This is the short strut of a cord-braced kinetic sculpture, three needed a year. It leans at 27° in a net of cords, with its lower end sliding a little on indoor floor tiles.

Cords and stays up to 1.5 mm thick are knotted to it at four places: 22, 46, 100 and 888 mm from the foot. Each is threaded through the strut and wound round it. They leave in different directions and together press it endwise with about 6 N. The strut shouldn't roll inside its windings, because one face is meant to stay towards the audience. Every gram hangs in the net, so aim for less than 100 g.

A flat section answers the rolling: cord wound tightly round a rectangle can't turn on it as it can on a round bar. I take planed pine, 20 × 8 mm, sawn to 900 mm. That is 144 cm³, or about 72 g.

Buckling doesn't set the size. Across the 8 mm thickness, over the 866 mm between the end knots, it takes π² × 9,000 × 853 / 866² = 101 N, against 6 N.

The four holes are 3 mm, drilled through the broad face in a jig, so a 1.5 mm cord threads easily. Each leaves 8.5 mm of wood on either side. The top hole sits 12 mm from the end and the lowest 22 mm from the foot, which keeps the windings off the tiles.

The part in FreeCAD (millimetres):

```python
"""Left lath."""

import FreeCAD as App
import Part
from FreeCAD import Vector
import math

LATH_T = 8
FRONT_END = 40
FRONT_R = 5500
FRONT_BEND = 12
FRONT_L = 2 * FRONT_END + FRONT_R * math.radians(FRONT_BEND)
LEFT_W, LEFT_L = 20, 900
RIGHT_L = 1040
REAR_L = 1080
NODES = {  # cord holes, from the foot along each strut; those of this lath start with B
    "A0": 30, "A1": FRONT_L - 15, "B0": 22, "B1": LEFT_L - 12,
    "C0": 22, "C1": RIGHT_L - 22, "C2": 70, "D0": 24, "D1": REAR_L - 24,
    "B2": 46, "D2": 40,
    "B3": 100,
}
LATH_HOLE = 3

lath = Part.makeBox(LEFT_L, LEFT_W, LATH_T, Vector(0, -LEFT_W / 2, -LATH_T / 2))
holes = [
    Part.makeCylinder(LATH_HOLE / 2, LATH_T + 2, Vector(s, 0, -LATH_T / 2 - 1))
    for node, s in NODES.items() if node[0] == "B"
]
lath = lath.cut(holes)

result = lath
Part.show(result)
```
